- Carries the motion of a limit switch's metal shaft down to its 250 V contacts, and must insulate one from the other.
- Datum: its flat top at rest, on its own axis.
- The shaft's cam presses on the top from a notch 6.9 mm long. It pushes 3.4 mm down with up to 45 N, up to 3.1 mm off centre at full stroke, on alternate sides.
- Room round the top: 17.5 mm across.
- Return spring: 6.5 mm outside, 4.5 mm inside, its upper end 2 mm down.
- Fixed guide sleeve: bore 3.65 mm narrowing to 3.58 mm, from 22.9 to 26.9 mm down.
- It pushes a slider whose top is 28.5 mm down.
- It must not turn, and should slide with little friction. A million strokes.
- 100,000 a year.

Acetal insulates, slides well on steel and plastic, and moulds in one piece along the stem.

The crown is 2 mm thick and 6.6 mm wide, so the shaft's notch keeps it from turning with 0.15 mm to spare on each side. Its rounded ends, 17.2 mm across, run close to the wall and guide the top, while the sleeve guides the bottom.

The off-centre push bends the stem where it meets the crown: 45 x 3.1 = 140 N·mm. The spring allows no more than 4.5 mm there, so the root is 4.3 mm, giving 18 MPa. It tapers into the thinner stem about 17 mm down, without a shoulder to start a crack. At full stroke the sleeve begins 19.5 mm down, so the thick part never enters it.

The stem has half a degree of draft and is about 3.3 mm at the tip. A small blind hole in the top cores out the thick root.

The part in CadQuery (millimetres):

```python
"""Plunger."""

import math

import cadquery as cq

DRAFT, FINE_DRAFT, PLAY = 1, 0.5, 0.15
NECK_TOP = 54.5
COVER_H = 38.6
NOTCH_H = 4
AXIS_H = 7.9
SHAFT_Z = NECK_TOP + AXIS_H
ROOM_D = 18
CAM_RISE = 1
CAM_W = 6.9
CROWN_Z = SHAFT_Z + CAM_RISE
CROWN_T = 2
STEM_D = 3.8
STEM_ROOT_D, STEM_ROOT_L, STEM_TAPER, STEM_ROOT_R = 4.3, 16, 1.5, 0.2  # the root runs out into the stem above the sleeve, without a shoulder
BLOCK_Z = (NOTCH_H + COVER_H) / 2
CASE_H = 28
SLIDER_TOP = CASE_H / 2 - 0.4


def boss(z, d, length, taper):
    """Round boss or hole that goes down from z and narrows away from it."""
    end_r = d / 2 - length * math.tan(math.radians(taper))
    return cq.Workplane(obj=cq.Solid.makeCone(d / 2, end_r, length, cq.Vector(0, 0, z), cq.Vector(0, 0, -1)))


plunger = (
    cq.Workplane("XY")
    .circle(ROOM_D / 2 - 0.4)
    .extrude(-CROWN_T)
    .intersect(cq.Workplane("XY").rect(ROOM_D, CAM_W - 2 * PLAY).extrude(-CROWN_T))
    .union(boss(-CROWN_T, STEM_ROOT_D, STEM_ROOT_L, STEM_TAPER))
)
plunger = plunger.edges(cq.selectors.NearestToPointSelector((0, 0, -CROWN_T))).fillet(STEM_ROOT_R)
plunger = plunger.union(boss(0, STEM_D, CROWN_Z - BLOCK_Z - SLIDER_TOP, FINE_DRAFT))
plunger = plunger.faces("<Z").edges().chamfer(0.3)
plunger = plunger.cut(boss(0, 1.6, 4.5, DRAFT))

result = plunger
```
